Three dials in a small combination lock need a click at each digit, and something to hold them there. Datum: x = 0 on the face of the frame's spine, y = 0 on the lock's middle plane, rear positive.

The dials are 13.6 mm in diameter, on one vertical axis at x = 10.2, y = 0, with 6.5 mm between their centres. Each has ten V grooves in its rim, 1.5 mm wide and 0.45 mm deep. They turn in slots 3.5 mm high, open to the rear. Between the slots, frame bars reach back to y = 1.4. The rear cover's inside is at y = 5.2.

A thumb should turn a dial with 1 to 3 N at the rim. Whatever you design must go in from the rear by hand, after the frame is closed. It gets damp and is never serviced. 300,000 locks a year.

Only 3.4 mm separates the spine from the dials, too little for three separate springs that a hand could place. I make one comb of hard 301 stainless strip, 0.2 mm thick, stamped and formed in a progressive die.

Each dial gets a hairpin 3.2 mm high, which fits its slot. The hairpin's back lies on the spine, turns at the rear and returns as an arm with a rounded nose at y = 0. The back runs 2.8 mm past the nose, so the push does not tip it. A strip from y = 1.5 to 3.4 joins the three hairpins behind the frame's bars, and the comb slides in as one piece.

The noses are formed 0.55 mm too far forward, which gives an estimated 1.5 N each in the groove. Riding over the rim takes about 2.3 N; × 4.9 mm ÷ 0.021 mm³ makes about 530 MPa, modest for hard strip. Inner bends are 0.8 mm, four thicknesses. One 1.5 mm hole, in the middle hairpin's back, pilots the strip.

The part in OpenSCAD (millimetres):

```openscad
// Detent spring. Here the spine's face is at x = -2.7, not 0 as in the brief; z = 0 is the middle dial's centre.

$fn = 96;
eps = 0.01;

PLAY = 0.1;  // a side, where cast and moulded pieces run
FACE = 6.4;
COVER_WALL = 1.2;
SPAN = 16;
LEG_X = 7.5;
TIP_X = LEG_X - SPAN;
PITCH = 6.5;
MIDDLE_Z = 16;
DIAL_Z = [for (k = [-1:1]) MIDDLE_Z + k * PITCH];
BAR_Y = 1.4;
STRIP = 0.2;
STRIP_BEND_R = 0.8;
ARM_W = 3.2;
ARM_X = 0.3;
ARM_ROOT_Y = 3.4;
NOSE_X = 1.8;
NOSE_ANGLE = 45;
NOSE_TAIL = 1.2;
PILOT_Y = -1.2;
PILOT_D = 1.5;
HEEL_Y = -2.8;
COMB_Y = BAR_Y + PLAY;
DETENT_Y = FACE - COVER_WALL - 2 * PLAY;
DETENT_H = 2 * PITCH + ARM_W;
THROW = 0.7;  // travel of the wafers either way in the lock's key cylinder, whose shell stands on the spine's other side and so sets its place
OVERLIFT = 1.1;
SHELL_W = 9.8;
SHELL_X = (THROW - OVERLIFT) / 2;
SPINE_T = 1;
SPINE_X = TIP_X + SHELL_X + SHELL_W / 2 + PLAY;

// Corners of a line that runs side off the strip's middle line: back, return, arm, nose and tail.
function detent_path(side) =
    let (
        back = SPINE_X + SPINE_T + STRIP / 2 - side,
        y = DETENT_Y - STRIP / 2 + side,
        a = NOSE_ANGLE
    )
    [
        [back, HEEL_Y],
        [back, y],
        [ARM_X + side, y],
        [ARM_X + side, (NOSE_X - ARM_X) / tan(a) + side * tan(a / 2)],
        [NOSE_X + side / cos(a), 0],
        [NOSE_X - NOSE_TAIL * sin(a) + side * cos(a), -NOSE_TAIL * cos(a) - side * sin(a)],
    ];

// Arc that rounds corner p between its neighbours; side sets the radius, so that the strip keeps its thickness.
function bend(before, p, after, side) =
    let (
        u = (before - p) / norm(before - p),
        v = (after - p) / norm(after - p),
        turn = sign(cross(-u, v)),
        r = STRIP_BEND_R + STRIP / 2 - turn * side,
        half = acos(u * v) / 2,
        centre = p + (u + v) / norm(u + v) * r / sin(half),
        start = p + u * r / tan(half) - centre,
        from = atan2(start[1], start[0]),
        sweep = turn * (180 - 2 * half),
        steps = ceil($fn * abs(sweep) / 360 - eps)
    )
    [for (i = [0:steps]) centre + r * [cos(from + sweep * i / steps), sin(from + sweep * i / steps)]];

function bent_path(side) =
    let (path = detent_path(side), last = len(path) - 1)
    [
        path[0],
        for (i = [1:last - 1]) each bend(path[i - 1], path[i], path[i + 1], side),
        path[last],
    ];

module arm() {
    outer = bent_path(STRIP / 2);
    inner = bent_path(-STRIP / 2);
    linear_extrude(ARM_W, center = true)
        polygon(concat(outer, [for (i = [len(inner) - 1:-1:0]) inner[i]]));
}

module pilot() {
    translate([SPINE_X + SPINE_T - eps, PILOT_Y, 0])
        rotate([0, 90, 0])
            cylinder(d = PILOT_D, h = STRIP + 2 * eps);
}

// A comb of three hairpins that straddles the frame's bars; each nose is drawn 0.55 into its dial's groove, which is its preload
difference() {
    union() {
        linear_extrude(DETENT_H, center = true)
            translate([SPINE_X + SPINE_T, COMB_Y])
                square([STRIP, ARM_ROOT_Y - COMB_Y]);
        for (z = DIAL_Z)
            translate([0, 0, z - MIDDLE_Z])
                arm();
    }
    pilot();
}
```
